Inside a drive wheel's hub, the first planetary stage needs a standing internal gear that also forms a length of the fixed axle. It fits between two housings whose facing shoulders are 31 mm apart, each with a 148 mm spigot 4 mm long, and twelve M6 screws on 159 mm pass from one to the other; the turning wheel leaves 180 mm outside. Three planets of module 1, 63 teeth and −0.3 profile shift orbit at 39 mm radius, 20 mm wide and starting 5.3 mm from the motor-side shoulder; they load it with 360 N m at peak, while the axle passes 800 N m of bending through it. It runs in semi-fluid grease, and we build 200 a year.

The orbit settles the teeth: 63 + 2 × 39 gives 141 at module 1, with the planets' −0.3 shift kept so that the centres fit.

A ring turned from quenched and tempered 42CrMo4 tube is strong enough without later hardening, which could distort it. Each planet presses with 360/(3 × 0.0705) = 1.7 kN on 20 mm of tooth. The teeth are cut straight through on a gear shaper, for a broach of this size would not pay at 200 a year. Their tips stop at 138.7 mm, short of full depth, to clear the planets' root fillets.

Both ends are bored to 148 mm, 4.5 mm deep, so the 4 mm spigots centre the housings without touching bottom. Between the recesses 22 mm of teeth remain, which reach 0.8 mm past the planets at one end and 1.2 mm at the other.

The outside is 172 mm, which leaves 4 mm to the turning wheel and 3 mm of steel outside the screw holes. Bending is no concern: 800 N m on the 172/148 mm section gives about 4 N/mm².

The part in FreeCAD (millimetres):

```python
"""Fixed ring gear. Its axis is z, and z = 0 is the wheel's middle; the motor-side shoulder is at z = -46.5, the other at -15.5."""

import math
import FreeCAD as App
import Part
from FreeCAD import Vector

EDGE = 0.5
PRESSURE_ANGLE = 20
CLEARANCE = {3: 3.4, 5: 5.5, 6: 6.6, 8: 9, 10: 11, 12: 13.5}
RING1 = (1, 141, -0.3, -0.05)
FLANGE_IN = 46.5
CASE_D = 172
CASE_SPIGOT = 148
SPIGOT_L = 4
CASE_FACE = -15.5
CASE_PCD = 159
CASE_SCREWS = 12
RING1_RECESS = SPIGOT_L + 0.5


def polar(r, angle, z=0):
    return Vector(r * math.cos(math.radians(angle)), r * math.sin(math.radians(angle)), z)


def spaced(count, start=0):
    return [start + 360 * k / count for k in range(count)]


def ring_span(gear):
    """Bore and root diameter of a ring gear; its tips are shortened to clear the planets' root fillets."""
    module, teeth, shift, _ = gear
    return module * (teeth - 1.7 + 2 * shift), module * (teeth + 2.5 + 2 * shift)


def stepped(start, *steps, lead=EDGE, bore=False):
    """A turned contour as (diameter, z) from start upward; each step is (diameter, z of its end). Outer corners are chamfered by lead."""
    way, points = -1 if bore else 1, []
    for k, (d, end) in enumerate(steps):
        first = k == 0 or way * (d - steps[k - 1][0]) > 2 * lead
        last = k == len(steps) - 1 or way * (d - steps[k + 1][0]) > 2 * lead
        points += [(d - 2 * way * lead, start), (d, start + lead)] if first else [(d, start)]
        points += [(d, end - lead), (d - 2 * way * lead, end)] if last else [(d, end)]
        start = end
    return points


def half_section(outside, bore):
    points = [Vector(d / 2, 0, z) for d, z in outside + bore[::-1]]
    return Part.Face(Part.makePolygon(points + points[:1]))


def flank(gear, inner, outer):
    """Radius and half tooth angle at three points along an involute flank."""
    module, teeth, shift, backlash = gear
    alpha, pitch = math.radians(PRESSURE_ANGLE), module * teeth / 2
    half = (module * (math.pi / 2 + 2 * shift * math.tan(alpha)) - backlash) / (2 * pitch) + math.tan(alpha) - alpha
    radii = [inner / 2 + (outer - inner) / 2 * (k / 2) ** 1.4 for k in range(3)]
    rolls = [math.acos(pitch * math.cos(alpha) / r) for r in radii]
    return [(r, math.degrees(half - math.tan(a) + a)) for r, a in zip(radii, rolls)]


def teeth_face(gear, inner, outer):
    """The face of the opening in a ring gear, with a tooth at angle 0."""
    side, step, edges = flank(gear, inner, outer), 360 / gear[1], []
    (foot, wide), (tip, narrow) = side[0], side[-1]
    for angle in spaced(gear[1]):
        arcs = [
            [polar(r, angle - half) for r, half in side],
            [polar(tip, angle + a) for a in (-narrow, 0, narrow)],
            [polar(r, angle + half) for r, half in side[::-1]],
            [polar(foot, angle + a) for a in (wide, step / 2, step - wide)],
        ]
        edges += [Part.Arc(*points).toShape() for points in arcs]
    return Part.Face(Part.Wire(edges))


FIXED_RING_OUTSIDE = stepped(-FLANGE_IN, (CASE_D, CASE_FACE))
FIXED_RING_BORE = stepped(-FLANGE_IN, (CASE_SPIGOT, RING1_RECESS - FLANGE_IN), (ring_span(RING1)[0], CASE_FACE - RING1_RECESS), (CASE_SPIGOT, CASE_FACE), bore=True)

length = CASE_FACE + FLANGE_IN
ring = half_section(FIXED_RING_OUTSIDE, FIXED_RING_BORE).revolve(Vector(0, 0, 0), Vector(0, 0, 1), 360)

bore_d, root_d = ring_span(RING1)
opening = teeth_face(RING1, bore_d - 0.1, root_d).extrude(Vector(0, 0, length))
ring = ring.cut(opening.translated(Vector(0, 0, -FLANGE_IN)))

CASE_HOLES = [polar(CASE_PCD / 2, angle, -FLANGE_IN) for angle in spaced(CASE_SCREWS, 15)]
result = ring.cut([Part.makeCylinder(CLEARANCE[6] / 2, length, place) for place in CASE_HOLES])
Part.show(result)
```
